Soldering tips wear out and are changed on the robot, so the iron needs a small part that grips the tip's sleeve when a nut is tightened.

- Sleeve: 11.5 mm outside diameter, smooth, entering from below.
- Above is the iron's body, with a conical mouth that narrows from 12.8 to 11.6 mm over 1.8 mm of height.
- Below is the nut, with a 14 mm bore and an inner lip open to 11.8 mm that pushes upwards.
- Tightening must also draw the sleeve up against its seat in the body.
- A new tip should stay up by itself until the nut is tight.
- It carries the tip's earth current and works close to a 420 °C tip.
- 800 a year, plus spares.

Gripping and lifting can come from one movement: a slit ring, pushed up into the body's cone, closes on the sleeve and carries it along until it seats.

The ring is 13 mm outside and 7 mm long. Its top 1.5 mm tapers to 12 mm, the same slope as the mouth. The flat lower face bears on the nut's lip over a width of about 0.5 mm. One slit, 1 mm wide, lets it close.

The bore is 11.42 mm, 0.08 mm under the sleeve, so the ring springs lightly on to a new tip and holds it up. With a wall of 0.8 mm, that opening bends the ring to roughly 80 MPa, so it springs back. A 0.3 mm chamfer leads the sleeve in.

It is turned from 303 stainless, slit and passivated. An uncoated metal surface keeps the earth path open.

CAD program (CadQuery, mm):

```python
"""Tip collet. A slit ring that the nut pushes into the body's cone: as it closes, it draws the tip's sleeve up to its seat."""

import cadquery as cq

BREAK = 0.3  # edge break
COLLET_D, COLLET_L, COLLET_CONE, COLLET_SMALL, COLLET_SLIT = 13, 7, 1.5, 12, 1
COLLET_GRIP = 0.08  # it is so much closer than the sleeve, and keeps a new tip up until the nut is tight
SLEEVE_D = 11.5
COLLET_BORE = SLEEVE_D - COLLET_GRIP


def turned(profile):
    """Revolves (radius, height) corners about z."""
    return cq.Workplane("XZ").polyline(profile).close().revolve(360, (0, 0), (0, 1))


grip, r = COLLET_BORE / 2, COLLET_D / 2
part = turned([(grip, BREAK), (grip + BREAK, 0), (r, 0), (r, COLLET_L - COLLET_CONE), (COLLET_SMALL / 2, COLLET_L), (grip, COLLET_L)])
part = part.cut(cq.Workplane("XY").box(COLLET_D, COLLET_SLIT, COLLET_L, centered=(False, True, False)))

result = part
```
